A shallow stainless drip tray under a door hinge has its floor and rear wall already; it lacks the left, front, slanted front-right and right sides. With the hinge axis as datum, x right and y toward the rack, the floor's edge runs (−72.5, 65), (−72.5, −66.5), (39.5, −66.5), (96.5, −20), (96.5, 65). The rear wall's inner face is at y = 65, and joins the floor in a bend of 1.5 mm inside radius.

A 16 mm spout drips into the tray and sweeps to x = −65 and y = −61. A door swings over the tray, its underside 31.5 mm above the floor's upper face. The joint must hold standing water for years. Quantity: 500 a year.

Four sides could be four strips, but each corner would then be a seam to weld watertight. A single strip of 1.5 mm stainless 304, the floor's own metal, needs three bends and leaves only the bottom edge and two ends to weld.

The strip stands on the floor, set in so that about 0.75 mm of floor shows outside it as a ledge for the weld. Its inner faces still clear the spout by more than 3 mm.

It is 27.5 mm high, which leaves 4 mm under the swinging door. The bends have an inside radius of 1.5 mm. At the rear, the two lower corners are rounded to 1.5 mm, because a square corner would ride up on the bend between floor and rear wall and open a gap just where water stands.

CAD program (CadQuery, mm):

```python
"""Sump wall. The hinge axis is at x = 303, y = 27; z = 0 is the underside of the tray's floor."""

import cadquery as cq

SHEET = 1.5
SUMP_OUTLINE = [(232, 92), (232, -38), (342, -38), (398, 8), (398, 92)]
SUMP_DEPTH = 33
SUMP_RIM = 4

HEIGHT = SUMP_DEPTH - SUMP_RIM - SHEET
END_Y = SUMP_OUTLINE[0][1]


def block(offset, radius):
    """Solid inside the outline, offset from the sheet's middle line, open end overlong."""
    points = [
        (232, END_Y + 2 * SHEET),
        *SUMP_OUTLINE[1:-1],
        (398, END_Y + 2 * SHEET),
    ]
    return (
        cq.Workplane("XY", origin=(0, 0, SHEET))
        .polyline(points)
        .close()
        .offset2D(offset, "intersection")
        .extrude(HEIGHT)
        .edges("|Z and (not >Y)")
        .fillet(radius)
    )


# bent sheet: inside radius SHEET, outside radius 2 * SHEET
wall = block(SHEET / 2, 2 * SHEET).cut(block(-SHEET / 2, SHEET))

# trim the ends square
wall = wall.cut(
    cq.Workplane("XY")
    .box(500, 20, SUMP_DEPTH, centered=False)
    .translate((0, END_Y, 0))
)

wall = wall.edges("|X").edges(">Y").edges("<Z").fillet(SHEET)

result = wall
```
